A belt tensioner in a robot's forearm has a roller on a single ball bearing, 10 × 26 × 8 mm, carried at one side by a swinging arm of 3 mm mild steel. We need the axle. The roller's middle, which is the datum, stands 6 mm from the arm's face, and the arm has an 8.2 mm hole for the axle. The belt presses on the roller with up to 200 N. The axle doesn't turn, must never work loose, and may not stand out behind the arm, where a wall lies against it. The bearing should come off with hand tools. Three tensioners per robot make 180 a year.

A nut behind the arm is ruled out, so the axle is welded in. That decides the material: S235 welds soundly, while free-cutting steel tends to crack.

An 8 mm spigot enters the arm's hole by 2 of its 3 mm. The last millimetre is left for a plug weld that can be dressed flush. A 14 mm shoulder, 2 mm thick, seats on the arm's face, keeps the axle square and stops the bearing 4 mm from the datum.

The bearing sits on a 10 mm journal. At the arm's face, 200 N × 6 mm gives 1.2 N m, only 24 MPa in the 8 mm spigot, so the bearing's bore sets the size and not the strength.

A groove 9.6 mm across and 1.1 mm wide takes a standard circlip, with 1.5 mm of steel beyond it. All of it is turned from bar.

CAD program (CadQuery, mm):

```python
"""Roller axle."""

import cadquery as cq

FORE_WALL = 3
ROLLER_OFFSET = 6
ROLLER_BEARING = (10, 26, 8)

# plug welded into its arm; z = 0 is the roller's middle
r, side, foot = ROLLER_BEARING[0] / 2, ROLLER_BEARING[2] / 2, 1 - ROLLER_OFFSET - FORE_WALL

axle = (
    cq.Workplane("XY", origin=(0, 0, foot))
    .circle(4)
    .extrude(-ROLLER_OFFSET - foot)
    .faces("<Z").edges().chamfer(0.3)
    .faces(">Z").workplane()
    .circle(7)
    .extrude(ROLLER_OFFSET - side)
    .faces(">Z").workplane()
    .circle(r)
    .extrude(2 * side + 2.6)
    .faces(">Z").edges().chamfer(0.3)
)

clip_groove = (
    cq.Workplane("XY", origin=(0, 0, side))
    .circle(r + 1)
    .circle(r - 0.2)
    .extrude(1.1)
)

result = axle.cut(clip_groove)
```
